Pouch cells vary in length, and a loose one would hammer its soldered tabs each time the toy lands. This part takes up the slack at the end away from the tabs.

- Cell: end face 17 × 7 mm with 1.5 mm corner radii. Length is 38 mm, up to 0.5 mm more.
- Facing it: a fixed plastic wall 6 mm high from the floor the cell lies on, 1.45 mm from the end of a 38 mm cell.
- At the other end the cell rests against fixed ribs; it must stay pressed on them.
- Load: the 7.6 g cell at 20 g, 1.5 N along its length.
- Cell and cushion go in together from above. No hard or sharp contact with the pouch.
- One per toy, 200,000 toys a year.

A soft pad can follow the cell's tolerance where a moulded rib would leave one cell loose and dent the next. I use firm closed-cell foam 2 mm thick. A 38 mm cell squeezes it to 1.45 mm, and the longest cell to 0.95 mm, so it always pushes the cell on to its front ribs.

The pad is 13 × 5 mm, inside the flat of the end face and low enough to bear on the 6 mm wall. Over 65 mm² the landing load is 1.5 / 65 = 0.023 MPa. The foam's grade has to be tested against that at the smallest squeeze, and on pads that have been held squeezed for weeks in the warm, because closed-cell foam takes a set and then pushes less.

It is die cut from strip that is sticky on one side, with 0.5 mm corners, and stuck on the cell first so that both go in as one. The pad is 0.55 to 1.05 mm thicker than its gap and would catch on the wall's top if the cell were dropped in level. So the pad's end goes in first, the cell is pushed back against the wall, and its other end is then pressed down past the front ribs.

CAD program (FreeCAD, mm):

```python
"""Cell cushion. Firm foam, stuck on the cell's end and squeezed by the bulkhead; it clamps a long or a short cell against the front ribs"""

import FreeCAD as App
import Part
from FreeCAD import Vector

CUSHION_W = 13
CUSHION_H = 5
CUSHION_T = 2
FOAM_ROUND = 0.5

cushion = Part.makeBox(CUSHION_H, CUSHION_W, CUSHION_T, Vector(-CUSHION_H / 2, -CUSHION_W / 2, 0))
upright = [e for e in cushion.Edges if e.BoundBox.ZLength > CUSHION_T / 2]
cushion = cushion.makeFillet(FOAM_ROUND, upright)

result = cushion
Part.show(result)
```
